A compaction machine carries its controller, fuse box and battery switch above its steering cylinder, beside the steel side wall of the body. Design what they stand on.

- Datum: the wall's inside face (X = 0, inboard positive), the controller's first foot (Y = 0) and the units' seat (Z = 0).
- Controller: four rubber feet with M6 studs, 6 mm long, at X = 27 and 117, Y = 0 and 200.
- Fuse box: M6 screws at X = 203, Y = -2 and 122. Battery switch: M6 at X = 152 and 224, Y = 190. They reach 6 mm below the seat.
- The units cover the area up to X = 232.
- Only the side wall can carry the part. The cylinder leaves 50 mm of room below the seat.
- Load: 3 kg of units, and a mechanic's 500 N at the inboard edge.
- Frame vibration at 42 Hz.
- 200 a year.

The studs and screws reach only 6 mm down, so the plate is 6.35 mm S235 with eight tapped M6 holes. All are fitted from above, with no nuts over the cylinder.

Its flat measures 240 x 250 mm and is welded to the wall along one edge. A mechanic's 500 N on the inboard edge gives 500 x 240 / (250 x 6.35² / 6) = 71 MPa at the wall, even without a stiffener.

Strength is therefore no problem, but a flat cantilever under electronics can still flutter. One edge that runs out from the wall is bent down into a lip. It reaches 37 mm below the seat, within the 50 mm of room, and raises the section's stiffness more than tenfold for a single bend. It points down so that cables and spanners have a clear top. The part is laser-cut and bent once on the brake.

The part in CadQuery (millimetres):

```python
"""Tray. x = 0 is the body's middle and y = 0 the steering axis: the brief's X is x + 322.06 and its Y is y - 145. z = 0 is the units' seat, as in the brief."""

import cadquery as cq

T6 = 6.35
T8 = 7.94
WELD_GAP = 0.1
BODY_X = 330
TRAY_X = -82
TRAY_Y = (130, 380)
BOX_AT = (-250, 245)
BOX_LUGS = (90, 200)
FUSES_AT = (-119, 205)
ISOLATOR_AT = (-134, 335)
EARS = {"fuses": 124, "isolator": 72}


def corners(length, width):
    return [(a * length / 2, b * width / 2) for a in (-1, 1) for b in (-1, 1)]


BOX_FEET = [(BOX_AT[0] + x, BOX_AT[1] + y) for x, y in corners(*BOX_LUGS)]
TRAY_SCREWS = [*((FUSES_AT[0], FUSES_AT[1] + s * EARS["fuses"] / 2) for s in (1, -1)), *((ISOLATOR_AT[0] + s * EARS["isolator"] / 2, ISOLATOR_AT[1]) for s in (1, -1))]

x, (near, far) = T8 + WELD_GAP - BODY_X, TRAY_Y
radius = 7
bend = radius + T6
lip = 24

tray = (
    cq.Workplane("YZ", origin=(x, 0, 0))
    .moveTo(near, 0)
    .lineTo(far, 0)
    .tangentArcPoint((far + bend, -bend), relative=False)
    .lineTo(far + bend, -bend - lip)
    .lineTo(far + radius, -bend - lip)
    .lineTo(far + radius, -bend)
    .tangentArcPoint((far, -T6), relative=False)
    .lineTo(near, -T6)
    .close()
    .extrude(TRAY_X - x)
    .edges("|Z and >X and <Y")
    .fillet(10)
    .edges("|Y and >X and <Z")
    .fillet(6)
)
tray = tray.cut(cq.Workplane("XY").pushPoints(BOX_FEET + TRAY_SCREWS).circle(6 / 2).extrude(-T6))

result = tray
```
